Each thumb press on a repeat pipette carries a pawl 8.5 mm down; a spring returns it. Design the slide that holds the pawl. Depths are below its upper stop, a ring 16.6 to 19.4 mm across; distances from the shaft's axis.

The button's stem, 9.3 mm across, pushes from 7 mm above the stop. The shaft is square, 6.4 mm over its corners. Round it, the return spring, 8.3 mm outside, bears 2 mm deep with up to 9.3 N. The pawl, 3 mm wide and centred, turns on a 2 mm pin 6.8 mm ahead and 6.2 mm deep. Its own spring needs 1.8 mm beside it. The stroke ends on a rim 19 to 20.4 mm across, 17.2 mm deep.

The D-shaped bore is 21.2 mm wide at its narrowest; the slide must not turn. A rack stands 10.7 mm ahead. Pushes reach 60 N. 10,000 a year.

The slide takes the thumb's whole push and runs in a bore, so it is moulded in acetal. Its outline is a D, 21 mm wide, which leaves 0.1 mm a side at the end of the stroke and cannot turn.

It reaches 8.7 mm below the stop: 17.2 mm less the 8.5 mm stroke. A 1.5 mm skirt guides it at the back and flanks and lands on the rim over about 12 mm². At 60 N that is 5 MPa. In front it is open for the pawl.

Two cheeks, 2.3 mm thick and 5.2 mm apart, hold the pin in 1.98 mm holes, a press fit. They sit 1 mm off centre: the pawl has 0.1 mm on one side and its spring 2.1 mm on the other. The nearer cheek takes about 38 N on 2 × 2.3 mm, or 8 MPa.

A small peg under the 2 mm roof keeps the return spring off the pawl.

The part in CadQuery (millimetres):

```python
"""Pawl carrier. A D-shaped slide that can't turn in the bore, with two cheeks for the pawl."""

import math
import cadquery as cq

DRAFT = 0.6
STROKE = 8.5
RESERVE = 0.5  # the rack's travel left after the last dose
PAWL_X = 6.8
PIN_HOLE_D = 1.98
PAWL_TIP = (4.35, -12.3)
CHEEK_Y = 1
CHEEK_GAP = 5.2
CHEEK_THICK = 2.3
CARRIER, CARRIER_ROOF, CARRIER_DROP, CARRIER_HEIGHT, CARRIER_HUB, CARRIER_FLAT = (-13, 10.5, 10.1, 10.5, 2.5), 2, 4.2, 8.7, 7, 0.4
SKIRT_WALL, SKIRT_END, SKIRT_FILLET, CHEEK_FILLET = 1.5, 4, 0.75, 0.6
RETURN_SPRING = dict(wire=0.7, outer=8.3, active_coils=10, free_length=35, fitted_length=24)
NEST_PLAY = 0.1
NEST_HEIGHT = 1.1
TOP_TOOTH_Z = 102

STROKE_END = TOP_TOOTH_Z + RESERVE  # of the pawl's tip
PAWL_Z = STROKE_END - PAWL_TIP[1] + STROKE
CARRIER_TOP = PAWL_Z + CARRIER_DROP + CARRIER_ROOF
NEST_R = RETURN_SPRING["outer"] / 2 + NEST_PLAY


def outline(sizes, z=0, inset=0):
    """A round back, two straight flanks, two corners and a flat front."""
    back, back_r, front, half, corner = sizes
    rear, x, y = back + back_r, front - corner, half - corner
    r = corner - inset
    k = r * math.sqrt(0.5)
    return (
        cq.Workplane("XY", origin=(0, 0, z))
        .moveTo(x + r, -y)
        .lineTo(x + r, y)
        .threePointArc((x + k, y + k), (x, y + r))
        .lineTo(rear, half - inset)
        .threePointArc((back + inset, 0), (rear, inset - half))
        .lineTo(x, -y - r)
        .threePointArc((x + k, -y - k), (x + r, -y))
        .close()
    )


def carrier_room():
    depth = CARRIER_HEIGHT - CARRIER_ROOF
    room = (
        outline(CARRIER, -CARRIER_HEIGHT, SKIRT_WALL)
        .extrude(depth, taper=DRAFT)
        .faces(">Z").edges().fillet(SKIRT_FILLET)
    )
    front = (
        cq.Workplane("XY", origin=(SKIRT_END + 4, 0, -CARRIER_HEIGHT))
        .rect(8, 24)
        .extrude(depth, taper=3)
        .faces(">Z").edges().fillet(SKIRT_FILLET)
    )
    bore = cq.Solid.makeCone(3.45, 3.35, CARRIER_ROOF + CARRIER_HUB, cq.Vector(0, 0, -CARRIER_ROOF))
    return room.union(front).union(bore)


carrier = outline(CARRIER, -CARRIER_HEIGHT).extrude(CARRIER_HEIGHT, taper=DRAFT)
front = carrier.intersect(  # the roof's front corners stay square, as guides
    cq.Workplane("XY", origin=(SKIRT_END + 1.5, 0, 0)).box(20, 30, 30, centered=(False, True, True))
)
carrier = (
    carrier.faces(">Z").edges().fillet(SKIRT_FILLET + SKIRT_WALL)
    .union(front)
    .union(cq.Solid.makeCone(4.9, 4.8, CARRIER_HUB))
    .cut(carrier_room())
)

flat = (  # a flat keeps the gate's scar off the bore
    cq.Workplane("XY", origin=(CARRIER[0], 0, -CARRIER_HEIGHT))
    .rect(2 * CARRIER_FLAT, 10)
    .extrude(CARRIER_HEIGHT, taper=-DRAFT)
)
carrier = carrier.cut(flat)

cheeks = (
    cq.Workplane(cq.Plane((PAWL_X, CHEEK_Y, -CARRIER_ROOF), (1, 0, 0), (0, 0, -1)))
    .rarray(1, CHEEK_GAP + CHEEK_THICK, 1, 2)
    .rect(5, CHEEK_THICK)
    .extrude(CARRIER_HEIGHT - CARRIER_ROOF, taper=DRAFT)
)
carrier = (
    carrier.union(cheeks)
    .edges(cq.selectors.BoxSelector(
        (PAWL_X - 2.6, CHEEK_Y - 5, -CARRIER_ROOF - 0.1),
        (PAWL_X + 2.6, CHEEK_Y + 5, -CARRIER_ROOF + 0.1),
    ))
    # rounded, but for the sides that pawl and spring lie against
    .filter(lambda e: abs(e.Center().y - CHEEK_Y) > CHEEK_GAP / 2 + 0.1)
    .fillet(CHEEK_FILLET)
)

pin_hole = (
    cq.Workplane("XZ", origin=(PAWL_X, CHEEK_Y, PAWL_Z - CARRIER_TOP))
    .circle(PIN_HOLE_D / 2)
    .extrude(6, both=True)
)
# a peg keeps the return spring's upper end off the pawl
peg = cq.Solid.makeCone(0.6, 1.05, NEST_HEIGHT, cq.Vector(NEST_R + 1, 0, -CARRIER_ROOF - NEST_HEIGHT))

result = carrier.cut(pin_hole).union(peg)
```
